Circuit boards in a serving robot sit under a tray tower, and this cover closes their front half. It must come off forward with the tower in place. Heights are from the floor, radii from the robot's axis. The outside runs from 243 mm radius at 250 mm high to 174 mm at 436 mm, where it meets the underside of a steel deck. Two shoulder screws hang from that deck at 149 mm radius, 30 degrees to each side of straight ahead; their shoulders are 5.5 mm thick and 3.1 mm long, their heads 8.5 mm. Two bosses for 4.2 mm tapping screws stand 226 mm to each side, 9 mm behind the axis, with tops at 253.6 mm. A matching rear cover, fitted afterwards, meets this one on the cross plane. A badge with a round 50 mm spigot goes on the front, centred 353 mm high. The mould may have one slide. We need 3,000 a year.

A half shell is needed because a full cone could not pass the tower. It is ABS, 3 mm thick, and its own taper frees it from the mould.

At the top a 3 mm flange reaches in to 137 mm radius. Two 6 mm slots, open toward the rear, slide onto the 5.5 mm shoulders as the cover is pushed back. The shoulders leave 0.1 mm of play over the flange, so the top hangs there without a tool.

At the bottom two feet, 16 mm wide, reach 18 mm back past the seam onto the bosses. Gussets tie them to the wall. Their 5.5 mm holes let the cover shift about 0.6 mm on its 4.2 mm screws, to even the seam. The rear cover then hides them.

The badge's hole is 50.4 mm across. It lies across the upward draw, so it takes the one slide.

The model, in build123d:

```python
"""Front cone."""

import functools
import math
from build123d import *

WALL = 3  # mouldings
RIB = 1.8
SEAM = 0.2  # gap between shells
DRAFT = 1
DECK_T = 4.76
PLATE_T = 6.35
CLEAR = {3: 3.4, 4: 4.5, 5: 5.5, 6: 6.6, 8: 9}  # ISO 273 medium clearance holes
FAR = 300  # beyond every shell
SIDES = (1, -1)
PLATE_Z = 70  # the castors' height
LOWER_POST_L = 129
UPPER_POST_L = 226
SPACER_H = 27
PLATE_TOP = PLATE_Z + PLATE_T
MID_Z = PLATE_TOP + LOWER_POST_L
MID_TOP = MID_Z + DECK_T
RING_Z = MID_TOP + SPACER_H  # underside of the ring that carries the two bosses
UPPER_Z = MID_TOP + UPPER_POST_L
CONE_TOP = UPPER_Z
RING_H = 16
CONE = ((243, 250), (228, 300), (204, 357), (174, CONE_TOP))
NECK_R = 137
HANGER_R, HANGER_ANGLE, HANGER_SLOT = 149, 30, 6  # the front cone's flange slides onto two shoulder screws
CONE_FOOT, CONE_FOOT_X, CONE_FOOT_Z = (16, 18), 226, RING_Z + RING_H + 0.5  # its two feet reach back under the rear cone
BADGE_Z = 353
BADGE_SPIGOT = 50
LINING_DRAFT = 0.6


def round_base(radius, degrees):
    """The place at an angle from straight ahead."""
    return radius * math.sin(math.radians(degrees)), -radius * math.cos(math.radians(degrees))


def slab(x0=-FAR, x1=FAR, y0=-FAR, y1=FAR, z0=0, z1=1300):
    return Solid.make_box(x1 - x0, y1 - y0, z1 - z0, Plane((x0, y0, z0)))


@functools.cache
def lobe(profile, inset=0):
    """The solid inside a smooth profile, or inside one that lies so much further in. Open ends run 5 mm on."""
    closed = profile[-1][0] == 0
    points = [Vector(p) for p in profile]
    curve = Edge.make_spline(points, [(points[1] - points[0]).normalized(), Vector(-1, 0)], scale=False) if closed else Edge.make_spline(points)
    steps = 3 * len(profile)
    points = [curve @ (k / steps) + (curve % (k / steps)).rotate(Axis.Z, 90) * inset for k in range(steps + 1)]
    points = [points[0] - (curve % 0) * 5, *points] + ([] if closed else [points[-1] + (curve % 1) * 5])
    with BuildPart() as part:
        with BuildSketch(Plane.XZ.rotated((0, 0, 180))):
            with BuildLine():
                add(Edge.make_spline(points, [curve % 0, curve % 1], scale=False))
                Polyline(points[0], (0, points[0].Y), *([] if closed else [(0, points[-1].Y)]), points[-1])
            make_face()
        revolve(axis=Axis.Z)
    return part.part


def flanged_shell(profile):
    """A shell that narrows upward to a flange."""
    bottom, top = profile[0][1], profile[-1][1]
    with BuildPart() as shell:
        add(lobe(profile) & slab(z0=bottom, z1=top))
        add(lobe(profile, WALL) & slab(z1=top - WALL), mode=Mode.SUBTRACT)
    return shell.part


@functools.cache
def cone_half():  # halved, so that boards and fuses are reached with the tower in place
    with BuildPart() as cone:
        add(flanged_shell(CONE) & slab(y1=-SEAM / 2))
        with Locations((0, 0, CONE_TOP)):
            Hole(NECK_R, 2 * WALL)
    return cone.part


def cone_foot(side):
    """A gusset at the front cone's seam, and the foot that reaches back from it."""
    x, (width, length) = side * CONE_FOOT_X, CONE_FOOT
    with BuildPart() as foot:
        with BuildSketch(Plane.XY.offset(CONE_FOOT_Z)):
            with Locations((x + side * width / 2, -SEAM / 2)):
                Rectangle(2 * width, 2 * RIB)
        extrude(amount=80, taper=-LINING_DRAFT)
        add(lobe(CONE, WALL / 2) & slab(y1=-SEAM / 2), mode=Mode.INTERSECT)
        with BuildSketch(Plane.XY.offset(CONE_FOOT_Z)) as sole:
            with Locations((x, length)):
                Rectangle(width, length + SEAM, align=(Align.CENTER, Align.MAX))
            fillet(sole.vertices().group_by(Axis.Y)[-1], 5)
            holes([(x, length / 2)], CLEAR[5])
        extrude(amount=WALL, taper=DRAFT)
    return foot.part


def holes(places, diameter, mode=Mode.SUBTRACT):
    """Round holes in the sketch that is being drawn, or their plugs in a sketch that cuts."""
    with Locations(*places):
        Circle(diameter / 2, mode=mode)


with BuildPart() as cone:
    add(cone_half())
    add([cone_foot(side) for side in SIDES])
    with BuildSketch(Plane.XY.offset(CONE_TOP)):
        for x, y in [round_base(HANGER_R, side * HANGER_ANGLE) for side in SIDES]:
            SlotCenterPoint((x, y + 15), (x, y - 1), HANGER_SLOT)
    extrude(amount=-WALL, mode=Mode.SUBTRACT)
    with BuildSketch(Plane.XZ):
        with Locations((0, BADGE_Z)):
            Circle(BADGE_SPIGOT / 2 + SEAM)
    extrude(amount=FAR, mode=Mode.SUBTRACT)

result = cone.part
```
